Design the front wall of the right-hand post on a driverless reel carrier. The post is a welded steel box that braces the lifting mast.

Measure heights from the floor and widths inward from the post's outer face. The outer side plate takes up 0 to 8 mm; above 1,210 it leans inward by 15 degrees, and at the top it folds over, with an inside radius of 40, into a roof with its underside at 1,832. The inner plate begins at 227. The vehicle's leg fills 0 to 140 up to a height of 190; beside it the post goes down to the base plate at 50. From 1,480 upward the front edges of both side plates lean back by 34 degrees.

A raised reel bends the post forward with up to 13 kN m below the 1,210 mark. The rear wall's middle is 104 mm behind yours. Nothing passes through the front. It will be painted and used indoors; we build 25 a year.

The wall closes a box whose sides change direction, so its outline does most of the work. It is laser-cut from 6 mm S355, like the welded steel round it, and bent once.

Up to the 1,210 mm knee it is 219 mm wide and fills the gap between the side plates. Front and rear wall take the bending as a pair: 13 kN m / (104 × 219 × 6 mm) is 95 MPa, with no help counted from the side plates.

At the foot a notch lets the wall stand on the leg at 190 mm, while a tongue 87 mm wide runs on down to the base plate. Above the knee the outer edge follows the side plate's 15 degrees, with a gap for the weld that narrows from 0.8 to 0.3 mm at 1,472 mm. There the edge has a corner, 79 mm from the post's outer face, and runs on to 83 mm across the bend, where the gap is 1.6 mm at most. An edge that reached 83 mm already at 1,472 mm would run at 15.8 degrees and open the gap to 4.4 mm, too wide for a sound weld on 6 mm sheet. From about 1,800 mm the corner is cut off to clear the side plate's fold, which leaves up to 9.5 mm open.

The single bend, at 1,480 mm, turns the head back by 34 degrees to follow the side plates. Its inside radius is 14 mm, over twice the thickness. The wall ends 6 mm below the roof.

The part in FreeCAD (millimetres):

```python
"""Right post front."""

import math
import FreeCAD as App
import Part
from FreeCAD import Vector


def sin(a):
    return math.sin(math.radians(a))


def cos(a):
    return math.cos(math.radians(a))


def tan(a):
    return math.tan(math.radians(a))


HALF_W = 925
LEG = 140
BASE_Z = 50  # underside of the legs, top of the floor plate
LEG_TOP = BASE_Z + LEG
TOP_Z = 1840
POST_IN = 690
POST_T = 8
WEB_T = 6
KNEE_Z = 1210
KNEE_ANGLE = 15
SHOULDER_R = 40
CREASE_Z, CREASE_R = 1480, 14
BEAM_X = -270
BEAM_W = 100
BEAM_X0 = BEAM_X - BEAM_W / 2
SHOULDER_Z = TOP_Z - (SHOULDER_R + POST_T) * tan((90 - KNEE_ANGLE) / 2) * cos(KNEE_ANGLE)
FRONT_LEAN = 34


def prism(points, way):
    """A polygon extruded along a vector."""
    return Part.Face(Part.makePolygon(points + points[:1])).extrude(way)


lean = FRONT_LEAN

inner, outer, top = POST_IN + POST_T - HALF_W, -POST_T, TOP_Z - POST_T - 6


def edge(z):
    return outer - 0.6 - (z - KNEE_Z) * tan(KNEE_ANGLE)


def on_slope(y, up):
    """A point on the leaning front face, measured up from the crease."""
    return Vector(-up * sin(lean), y, CREASE_Z + up * cos(lean))


normal = Vector(cos(lean), 0, sin(lean))
bend, shoulder, end = 8, (SHOULDER_Z - 4 - CREASE_Z) / cos(lean), (top - CREASE_Z) / cos(lean)
waist = edge(CREASE_Z + bend)

# section of the bent sheet, with both faces of the bend about one centre
outside_r = CREASE_R + WEB_T
centre = Vector(-outside_r, outer, CREASE_Z - outside_r * tan(lean / 2))


def on_bend(r, a):
    return centre + Vector(r * cos(a), 0, r * sin(a))


front_foot = Vector(0, outer, BASE_Z)
back_foot = Vector(-WEB_T, outer, BASE_Z)
front_top = on_slope(outer, end)
back_top = front_top - normal * WEB_T
section = Part.Wire([c.toShape() for c in (
    Part.LineSegment(front_foot, on_bend(outside_r, 0)),
    Part.Arc(on_bend(outside_r, 0), on_bend(outside_r, lean / 2), on_bend(outside_r, lean)),
    Part.LineSegment(on_bend(outside_r, lean), front_top),
    Part.LineSegment(front_top, back_top),
    Part.LineSegment(back_top, on_bend(CREASE_R, lean)),
    Part.Arc(on_bend(CREASE_R, lean), on_bend(CREASE_R, lean / 2), on_bend(CREASE_R, 0)),
    Part.LineSegment(on_bend(CREASE_R, 0), back_foot),
    Part.LineSegment(back_foot, front_foot),
)])
web = Part.Face(section).extrude(Vector(0, inner - outer, 0))

web = web.cut(Part.makeBox(-BEAM_X0, LEG, LEG_TOP, Vector(BEAM_X0, -LEG, 0)))
# along the side plate to just below the bend, then across it to the waist
web = web.cut(prism([
    Vector(0, outer, KNEE_Z - 4),
    Vector(0, edge(CREASE_Z - bend), CREASE_Z - bend),
    Vector(0, waist, CREASE_Z + 3),
    Vector(0, waist, top),
    Vector(0, 0, top),
    Vector(0, 0, KNEE_Z - 4),
], Vector(BEAM_X0, 0, 0)))
web = web.cut(prism([
    on_slope(waist, bend),
    on_slope(edge(SHOULDER_Z - 4), shoulder),
    on_slope(edge(top) - 26, end),
    on_slope(waist, end),
], normal * (-2 * WEB_T)))

result = web.removeSplitter().mirror(Vector(0, 0, 0), Vector(0, 1, 0))
Part.show(result)
```
